- Supports the front of a fisheye camera where it leaves a drone's arm, and covers the gap round it. The camera's rear is held elsewhere.
- Datum: the arm's end face, on the optical axis; outward is positive.
- Lens barrel: 22.8 mm across from -4.0 to its rim at +4.7. The glass dome, 22 across, starts at the rim.
- The lens sees 105° from its axis, so nothing may rise into that view.
- Seat: a round opening 26.3 across in the 2 mm thick end wall, split along the axis between two housing halves. An O-ring 23.5 x 1.5 lies between seat and collar.
- The camera weighs 24 g and shakes at up to 208 Hz.
- Weather side of the aircraft, 0 to 40 °C; 8,000 yearly.

The O-ring decides the main diameters. A groove 24 mm across in a 26.3 mm seat leaves 1.15 mm for a 1.5 mm cord, a squeeze of 23%. The ring centres the lens, damps it and lets the two housing halves close without pinching metal. The groove is 2 mm wide, and its ring bears on the end wall.

The bore is 22.9 mm, which leaves 0.05 mm a side for adhesive on the barrel. Only 0.55 mm of wall remains under the groove, so I choose aluminium 6061 over plastic. The neck, 25.5 mm across, stays 0.4 mm clear of the seat.

Outside, a shoulder 26.5 mm across hides the seat's edge and stands 0.3 mm off the arm's face, so it never rubs. From there the nose falls back at 45° from the rim. The view's edge falls back at only 15°, so the nose clears every ray that enters the glass 0.4 mm or more above the rim. Whether the lens uses the strip below that has to be tested.

All faces are round about one axis. The collar is turned from tube in one chucking, then anodised.

The part in OpenSCAD (millimetres):

```openscad
// Lens collar.
//
// Rings the lens; the O-ring in its neck beds it in both shells, so that the camera is held at both ends.
//
// z runs outward along the optical axis; the arm's end face, the brief's datum, is at z = 16.5.

$fn = 96;

WALL = 2;
LENS_RIM = 21.2;
COLLAR_D = 26.5;
COLLAR_BORE = 22.9;
COLLAR_NECK_D = 25.5;
COLLAR_GROOVE_D = 24;
COLLAR_BACK = 12.5;
COLLAR_GROOVE = [14.3, 16.3];
COLLAR_SHOULDER = 16.8;
COLLAR_NOSE = 19.8;
COLLAR_LIP = 0.4;

module lens_collar() {
    bore = COLLAR_BORE / 2;
    neck = COLLAR_NECK_D / 2;

    rotate_extrude()
        difference() {
            polygon([
                [bore, COLLAR_BACK],
                [neck, COLLAR_BACK],
                [neck, COLLAR_SHOULDER],
                [COLLAR_D / 2, COLLAR_SHOULDER],
                [COLLAR_D / 2, COLLAR_NOSE],
                [bore + COLLAR_LIP, LENS_RIM],
                [bore, LENS_RIM]
            ]);
            translate([COLLAR_GROOVE_D / 2, COLLAR_GROOVE[0]])
                square([WALL, COLLAR_GROOVE[1] - COLLAR_GROOVE[0]]);
        }
}

lens_collar();
```
